The cover of our small quadcopter gives it its looks, shields the electronics and lets a status lamp show through. Heights are from the floor; x and y are from the centre of the rotor square, nose to -y.

It sits among four ducts centred at x and y ±23, 34.4 mm across and topping out at z 22.7. Between them run bridges with outer faces 20.3 mm from the centre and tops at z 22.2. At the rear a shelf of the same height reaches y 23.6. Two 1.4 mm pegs stand at y 0, z 20.2, on 4 mm wide pads with faces at x ±20.8. Their tips, at x ±22.6, slope back towards the top. An antenna wire lies at about z 29 over the middle.

Keep within 90 mm of length and z 40. It must fit only one way round, come off by hand for repairs, and survive 1 m falls of the 23.5 g craft. We need 200,000 a year.

The lamp calls for a transparent plastic, and the hand-released fit for one that springs. Tinted ABS, injection moulded in a polished tool, does both. The wall is 1 mm, and the arched spine and side wings stiffen it.

The crown is at z 33, above the antenna. The upright skirts follow the ducts' curves and lean 1.5 degrees for draft. The rim lies at z 18 outside the bridges and at z 22.2 over and between them, with 0.3 mm to spare beyond their faces. At the tail the step runs on past the shelf. At the nose it doesn't, so a reversed canopy lands on the shelf.

Each side skirt has a 1.6 mm hole for its 1.4 mm peg. A groove 2 mm wide leads up to the hole from the rim and thins the skirt from inside. With it the skirt spreads only about 0.9 mm to pass the peg's tip.

The part in build123d (millimetres):

```python
"""Canopy."""

import functools
import math
from build123d import *

ROTOR = 23  # half the side of the rotor square
DRAFT = 0.6
ON_BASE = (Align.CENTER, Align.CENTER, Align.MIN)
PARTING_Z = 22.2
BRIDGE_OUT = 20.3
PEG_Z = 20.2
PEG_PAD_OUT = 20.8
COMB_OUT = 23.6
CANOPY_WALL = 1  # what ABS fills everywhere
CANOPY_RIM, CANOPY_HEM, SKIRT_DRAFT, WING_BULGE, BROW = 18, 11, 1.5, 0.019, 0.3
NOTCH_PLAY, PEG_HOLE_D = 0.3, 1.6
GROOVE_W, GROOVE_AT_HOLE, GROOVE_AT_RIM = 2, 21.65, 21.85  # leads each peg to its hole, so that a skirt spreads only 0.9 mm
CANOPY_RIBS = [
    ((-32.4, 13.5), (0.4, -32.4, 13.3), None, None, (0.5, -32.4, 12.0)),
    ((-32.2, 17.5), (1.0, -32.2, 17.2), None, None, (1.1, -32.3, 14.5)),
    ((-31.9, 21.0), (1.9, -31.7, 20.5), None, None, (2.1, -32.1, 17.5)),
    ((-31.1, 24.2), (3.7, -30.4, 23.1), None, None, (4.3, -31.2, 19.0)),
    ((-29.0, 25.9), (4.9, -28.4, 24.4), None, None, (5.4, -28.7, 19.5)),
    ((-26.0, 27.2), (5.2, -26.0, 25.8), None, None, (5.6, -26.0, 20.5)),
    ((-23.0, 28.3), (5.2, -23.0, 26.9), None, None, (5.5, -23.0, 21.5)),
    ((-19.4, 29.5), (5.4, -19.3, 28.0), None, None, (5.9, -19.4, 22.5)),
    ((-15.8, 30.6), (5.5, -15.7, 29.0), None, None, (7.0, -15.9, 23.2)),
    ((-12.3, 31.5), (5.6, -12.2, 29.9), (6.6, -12.0, 27.8), (7.5, -12.1, 26.0), (8.8, -12.7, 23.4)),
    ((-9.2, 32.1), (5.9, -9.2, 30.5), (6.6, -8.8, 27.7), (8.7, -8.3, 27.4), (11.3, -10.0, 23.4)),
    ((-6.7, 32.5), (5.9, -6.7, 30.9), (6.6, -6.5, 28.0), (12.2, -6.2, 27.4), (14.2, -7.8, 23.2)),
    ((-4.6, 32.8), (5.9, -4.6, 31.1), (6.6, -4.5, 28.3), (16.0, -4.9, 26.0), (17.6, -6.3, 22.6)),
    ((-2.8, 32.9), (5.9, -2.8, 31.3), (6.6, -2.8, 28.6), (19.1, -4.6, 24.5), (20.2, -5.7, 21.8)),
    ((-1.2, 33.0), (5.9, -1.2, 31.4), (6.6, -1.2, 28.9), (20.8, -3.7, 23.9), (21.8, -4.5, 21.2)),
    ((0.4, 33.0), (5.9, 0.4, 31.4), (6.6, 0.4, 29.1), (21.4, -1.3, 24.0), (22.3, -1.7, 21.2)),
    ((2.0, 32.9), (5.9, 2.0, 31.3), (6.6, 2.0, 29.3), (21.4, 1.3, 24.0), (22.3, 1.7, 21.2)),
    ((3.6, 32.8), (5.9, 3.6, 31.2), (6.6, 3.6, 29.4), (20.8, 3.7, 23.9), (21.8, 4.5, 21.2)),
    ((5.2, 32.6), (5.9, 5.2, 31.0), (6.6, 5.1, 29.5), (19.1, 4.7, 24.5), (20.2, 5.7, 21.8)),
    ((6.9, 32.3), (5.8, 6.8, 30.7), (6.6, 6.6, 29.6), (16.2, 5.5, 25.8), (17.6, 6.3, 22.6)),
    ((8.8, 32.0), (5.5, 8.5, 30.5), (6.4, 8.2, 29.7), (12.7, 6.9, 27.2), (14.2, 7.8, 23.2)),
    ((11.0, 31.5), (4.6, 10.6, 30.6), (5.6, 10.3, 30.1), (9.6, 9.0, 28.4), (11.3, 10.0, 23.4)),
    ((13.5, 30.9), (3.6, 13.1, 30.3), (4.3, 12.9, 30.0), (7.3, 12.0, 28.7), (8.8, 12.7, 23.4)),
    ((16.3, 30.1), (2.6, 16.1, 29.8), (3.1, 16.0, 29.6), (6.0, 15.6, 28.5), (7.0, 15.9, 23.2)),
    ((19.5, 29.1), (2.2, 19.4, 28.9), (2.7, 19.4, 28.8), (5.4, 19.3, 27.8), (5.9, 19.4, 23.0)),
    ((23.0, 27.8), (2.1, 23.0, 27.6), (2.6, 23.0, 27.5), (5.3, 23.0, 26.6), (5.5, 23.0, 22.0)),
    ((26.0, 26.7), (2.1, 26.0, 26.5), (2.6, 26.0, 26.4), (5.4, 26.0, 25.4), (5.7, 26.0, 21.0)),
    ((28.5, 25.7), (2.1, 28.5, 25.5), (2.6, 28.5, 25.4), (5.3, 28.2, 24.5), (5.7, 28.4, 20.5)),
    ((30.5, 24.8), (1.6, 30.4, 24.7), (2.0, 30.3, 24.6), (4.0, 29.8, 24.0), (4.4, 30.4, 20.0)),
    ((30.9, 21.5), (0.8, 30.9, 21.4), (1.0, 30.9, 21.4), (2.0, 30.8, 21.1), (2.2, 31.1, 18.0)),
    ((31.2, 17.5), (0.4, 31.2, 17.5), (0.5, 31.2, 17.4), (1.0, 31.2, 17.2), (1.1, 31.3, 14.5)),
    ((31.4, 13.5), (0.1, 31.4, 13.5), (0.2, 31.4, 13.5), (0.4, 31.4, 13.3), (0.5, 31.4, 12.0)),
]


def lean(height, angle=DRAFT):
    return height * math.tan(math.radians(angle))


def canopy_rib(row, outward, crisp):
    """The corner points of one rib, from hem to hem. Outside, the spine's shoulder is a crisp edge."""
    crown, shoulder, knee = Vector(0, *row[0]), Vector(row[1]), Vector(row[4])
    crease, edge = (Vector(p) if p else shoulder + (knee - shoulder) * t for p, t in zip(row[2:4], (0.5, 0.8)))
    fall, span = shoulder - crown, edge - crease
    roof = [crown + Vector(fall.X * t, fall.Y * sag, fall.Z * sag) for t, sag in ((0.3, 0), (0.65, 0.35))]
    steps = (min(0.2, 0.5 / span.length), 0.4, 1 - min(0.42, 2.6 / span.length))
    wing = [crease + span * t + Vector(0, 0, WING_BULGE * span.X**2 * t * (1 - t)) for t in steps]
    hem = knee + (outward * lean(1, SKIRT_DRAFT) - Vector(0, 0, 1)) * (knee.Z - CANOPY_HEM)
    brow = [shoulder + (roof[-1] - shoulder) * BROW, shoulder, shoulder + (crease - shoulder) * BROW] if crisp else [shoulder]
    half = [*roof, *brow, shoulder + (crease - shoulder) * 0.8, crease, *wing, edge, edge + (knee - edge) * 0.45, knee, hem]
    return [Vector(-p.X, p.Y, p.Z) for p in half[::-1]] + half


def rounded(points):
    """A line of points with each corner cut off."""
    cut = [a + (b - a) * t for a, b in zip(points, points[1:]) for t in (0.25, 0.75)]
    return [points[0], *cut[1:-1], points[-1]]


def rounded_along(ribs):
    return list(zip(*map(rounded, zip(*ribs))))


def sunk(ribs, wall):
    """The same ribs, one wall further in."""
    last = len(ribs) - 1

    def at(i, j):
        return ribs[min(max(i, 0), last)][min(max(j, 0), len(ribs[0]) - 1)]

    def normal(i, j, reach):
        across = max(1, min(reach, j, len(ribs[0]) - 1 - j))
        return (at(i + reach, j) - at(i - reach, j)).cross(at(i, j + across) - at(i, j - across)).normalized()

    def inward(i, j):
        if i in (0, last):
            return Vector(0, -1 if i else 1)
        way = (normal(i, j, 2) + normal(i, j, 3)).normalized()
        return way / max(way.dot(normal(i, j, 1)), 0.8)

    return [[p + inward(i, j) * wall for j, p in enumerate(rib)] for i, rib in enumerate(ribs)]


@functools.cache
def canopy_body(wall=0):
    """The canopy as a solid that reaches down to its hem; with a wall, the room inside."""
    plan = [Vector(row[4][:2]) for row in CANOPY_RIBS]
    outward = [Vector(1, 0), *((b - a).cross(Vector(0, 0, 1)).normalized() for a, b in zip(plan, plan[2:])), Vector(1, 0)]
    ribs = rounded_along([rounded(canopy_rib(row, way, not wall)) for row, way in zip(CANOPY_RIBS, outward)])
    ribs = rounded_along(sunk(ribs, wall) if wall else ribs)
    spans = len(ribs[0]) - 2
    knots = [0, 0, *range(spans + 1), spans, spans]
    return Solid.make_loft([Wire([Edge.make_bspline(rib, knots, 2), Edge.make_line(rib[-1], rib[0])]) for rib in ribs])


def under_canopy():
    """All that lies under the canopy's rim, which steps up over the bridges. Only the tail clears the shelf, so the canopy goes on one way."""
    with BuildPart() as under:
        Box(4 * ROTOR, 4 * ROTOR, CANOPY_RIM, align=ON_BASE)
        with BuildSketch(Plane.XY.offset(PARTING_Z)):
            with Locations((0, (COMB_OUT - BRIDGE_OUT) / 2)):
                Rectangle(2 * (BRIDGE_OUT + NOTCH_PLAY), BRIDGE_OUT + COMB_OUT + 2 * NOTCH_PLAY)
        extrude(amount=CANOPY_RIM - PARTING_Z, taper=-3)
    return under.part


def peg_hole():
    with BuildPart() as hole:
        with BuildSketch(Plane.YZ.offset(PEG_PAD_OUT)):
            with Locations(Location((0, PEG_Z), 90)):
                Circle(PEG_HOLE_D / 2)
        extrude(amount=ROTOR)
    return hole.part


def peg_groove():
    with BuildPart() as groove:
        with BuildSketch(Plane.XZ):
            Polygon((PEG_PAD_OUT, CANOPY_RIM), (GROOVE_AT_RIM, CANOPY_RIM), (GROOVE_AT_HOLE, PEG_Z), (PEG_PAD_OUT, PEG_Z), align=None)
        extrude(amount=GROOVE_W / 2, both=True)
    return groove.part


@functools.cache
def make_canopy():
    under, hole, groove = under_canopy(), peg_hole(), peg_groove()
    with BuildPart() as canopy:
        add(canopy_body())
        add(under, mode=Mode.SUBTRACT)
        add(canopy_body(CANOPY_WALL), mode=Mode.SUBTRACT)
        with PolarLocations(0, 2):
            add(hole, mode=Mode.SUBTRACT)
            add(groove, mode=Mode.SUBTRACT)
    return canopy.part


result = make_canopy()
```
